Between a piston and the shoulder of its rod we need a spacer that also shuts in a ring magnet. Measure from the rod's shoulder face, which is about 15 mm across; a 10.03 mm stub goes on from there through your part.

Behind it comes the piston's nose, 13 mm across with a 0.3 mm edge bevel, and round the nose the magnet, 19.4 mm outside, with a rubber gasket in front. Ahead, outside the rod, lies a soft bumper 19.4 mm across. At the end of the stroke the cylinder's cover presses on the bumper between 17 and 19.4 mm, while air pushes the piston with 314 N. All of it slides in a 20 mm bore without touching. Switches outside the cylinder must still read the magnet. The yearly need is 3,000.

The load decides the thickness. The piston's nose supports the part out to 6.2 mm radius, and the bumper pushes back at about 9.1 mm. At 314 N that tries to dish the ring with 314 × 2.9 / 2π = 145 N mm, and 2.5 mm of thickness keeps the hoop stress at the bore near 42 MPa, even with no help from the shoulder's clamping. 6061 bears that easily, and being non-magnetic it does not draw the magnet's field away from the switches.

The outside is 19.6 mm, which covers the magnet fully and clears the bore by 0.2 mm. The bore is 10.2 mm, a loose fit on the stub, since the piston does the centring. A 0.5 mm bevel on the shoulder side clears the corner where stub and shoulder meet, so the faces seat flat.

It is turned from bar, parted off and faced on the second side.

The part in build123d (millimetres):

```python
"""Magnet washer. Z = 0 is the face on the piston's nose; the rod's shoulder seats on the other face, at Z = 2.5."""

from build123d import *

LEAD_IN, EDGE = 0.5, 0.3
PISTON_D = 19.6
WASHER_T = 2.5
RIVET_D = 10


def half_section(points):
    """A turned piece's half section from (radius, z) points."""
    with BuildSketch(Plane.XZ, mode=Mode.PRIVATE) as section:
        Polygon(*points, align=None)
    return section.sketch


WASHER_BORE = RIVET_D + 0.2

with BuildPart() as washer:
    revolve(half_section([(WASHER_BORE / 2, 0), (PISTON_D / 2, 0), (PISTON_D / 2, WASHER_T - EDGE), (PISTON_D / 2 - EDGE, WASHER_T),
                          (WASHER_BORE / 2 + LEAD_IN, WASHER_T), (WASHER_BORE / 2, WASHER_T - LEAD_IN)]))

result = washer.part
```
